A hollow suspension knuckle is open at one end, where five cables come in through a flexible conduit. Close that end and carry the conduit's fitting.

Heights are from the lower link pin's axis, widths from the middle.
- The end face is flat, 67 wide, from 0 to 140.
- The opening is 52 wide, from 28 to 112. A foam gasket 4 mm wide lies round it in a recess, 0.5 proud.
- M4 threads at ±22, heights 20 and 120, 8 deep.
- Conduit fitting: M25 × 1.5, thread 11 long, hexagonal collar 34 across flats, axis at height 85. Its locknut is 6 thick.
- Link cheeks swing past on both sides, 69.3 apart.

The conduit tugs as the wheel moves up and down. Rain and mud, IP54. 80 a year.

A flat plate is enough. I cut it by laser from 4 mm 5052 sheet, 64 by 116 with 5 mm corners. That covers the gasket's recess and still leaves over 2 mm to each link cheek.

The screws stand above and below the gasket, outside the seal, so their holes need no sealing. Their heads are countersunk 2.3 mm deep, and 1.7 mm of straight hole remains under them.

The conduit's hole is tapped M25 × 1.5 at height 85. Four millimetres hold fewer than three turns of thread, too little for a conduit that is always moving, so the fitting's locknut goes on behind. The 11 mm thread passes plate and nut with 1 mm to spare.

The part in CadQuery (millimetres):

```python
"""Knuckle plate. Heights run along y, with the lower link pin's axis at y = 60; the face at z = 0 lies on the knuckle."""

import cadquery as cq

CLEARANCE = {3: 3.4, 4: 4.5, 5: 5.5, 6: 6.6, 8: 9, 10: 11, 12: 13.5}

KNUCKLE_PLATE_T = 4
CONDUIT_Z = 145
INLET_SIZE = 25
KNUCKLE_PLATE_SCREWS = [(x, y) for x in (22, -22) for y in (80, 180)]


def make_knuckle_plate():
    size = 4
    return (
        cq.Workplane("XY")
        .center(0, (72 + 188) / 2)
        .rect(64, 188 - 72)
        .extrude(KNUCKLE_PLATE_T)
        .edges("|Z")
        .fillet(5)
        .faces(">Z")
        .workplane(origin=(0, 0, 0))
        .pushPoints(KNUCKLE_PLATE_SCREWS)
        .cskHole(CLEARANCE[size], 2.24 * size + 0.1, 90)
        .pushPoints([(0, CONDUIT_Z)])
        .hole(INLET_SIZE)
    )


result = make_knuckle_plate()
```
